This small rod presses a 0.3 mm polyester strand on the end of a 2.5 mm fibre ferrule and turns with it. Lengths count rearward from the pressing face.

It enters a split sleeve made for a 2.499 mm ferrule, and slides in a nozzle whose bore is 2.55 mm at 8 mm, about 3 mm just before 36.3 mm and 3.8 mm from there on. A spring, 3.5 mm outside and 2.7 mm inside, pushes it forward with 4.2 to 5.9 N; its front end sits at 38.3 mm.

The shaft that turns it starts at 54.3 mm. There it has a slot 1.2 mm wide and 1.5 mm deep, open across the shaft, then a chamber 2.2 mm wide that ends 7.3 mm from the shaft's front. The head must be free to retreat 4 mm, must not come out, and takes its torque here.

The strand comes along one side, crosses the face and goes back along the other, and must not snag. We need 200,000 a year.

At 2.4 mm across, the rod clears the sleeve by about 0.1 mm, and a small bevel at the front leads it in. The strand has to fit inside that diameter. Two V-grooves therefore run along opposite sides down to a web of 1.6 mm, and the strand lies 0.1 mm below the surface. Where the grooves meet the face, the edges are rounded by 0.2 mm so the strand runs over without catching.

I mould it in acetal, which slides dry. Each mould half forms one groove and an end slide forms the whole pressing face, so no parting line crosses that face.

A 3.6 mm collar, 1.2 mm thick, takes the spring. The rod ends at 50.3 mm, 4 mm short of the shaft, which sets the travel. From there a neck 1.1 mm wide passes the slot, and a lug 2 mm wide and 1.5 mm long hooks behind it. They hold the head in against the spring and carry the torque.

The model, in FreeCAD:

```python
"""Cleaning head. Origin at the pressing face, which the strand crosses."""

import FreeCAD as App
import Part
from FreeCAD import Vector

play = 0.1
nozzle_tip, nozzle_step = -72.3, -44
strand_slot, strand_web = 1.2, 1.6
head_d = 2.4  # enters the split sleeve of a 2.5 mm SC, FC or ST adapter (IEC 61754-4, -13, -2)
head_tip, head_travel = nozzle_tip - 8, 4
collar_d, collar_t, collar_y = 3.6, 1.2, nozzle_step + 0.8
lug_w, lug_length = 2, 1.5  # hooks into the shaft, so that the spring's preload loads no bearing
head_spring_fitted = 16
head_spring_y = collar_y + collar_t
shaft_y = head_spring_y + head_spring_fitted
strand_d = 0.3

collar, stem, lug = collar_y - head_tip, shaft_y - head_travel - head_tip, shaft_y + lug_length - head_tip

# (diameter, y) corners
profile = [(0, 0), (head_d - 0.3, 0), (head_d, 0.3), (head_d, collar), (collar_d, collar), (collar_d, collar + collar_t), (head_d, collar + collar_t), (head_d, stem), (0, stem)]
points = [Vector(0, y, d / 2) for d, y in profile]
head = Part.Face(Part.makePolygon(points + points[:1])).revolve(
    Vector(0, 0, 0), Vector(0, 1, 0), 360
)

# grooves that centre the strand
points = [
    Vector(-strand_d / 2, 0, strand_web / 2),
    Vector(-1, 0, strand_web / 2 + 2),
    Vector(1, 0, strand_web / 2 + 2),
    Vector(strand_d / 2, 0, strand_web / 2),
]
groove = Part.Face(Part.makePolygon(points + points[:1])).extrude(Vector(0, stem, 0))
head = head.cut(groove).cut(groove.mirror(Vector(0, 0, 0), Vector(0, 0, 1)))
head = head.removeSplitter().Solids[0]

# groove floors' edges at the pressing face
edges = [
    e for e in head.Edges
    if abs(e.CenterOfMass.x) < 1e-4
    and abs(e.CenterOfMass.y) < 1e-4
    and abs(abs(e.CenterOfMass.z) - strand_web / 2) < 1e-4
]
head = head.makeFillet(0.2, edges)

# neck and lug take the shaft's torque
neck_w = strand_slot - play
neck = Part.makeBox(
    neck_w, lug - stem, strand_web, Vector(-neck_w / 2, stem, -strand_web / 2)
)
hook = Part.makeBox(
    lug_w, lug_length, strand_web, Vector(-lug_w / 2, lug, -strand_web / 2)
)

result = head.fuse(neck).fuse(hook).removeSplitter()
Part.show(result)
```
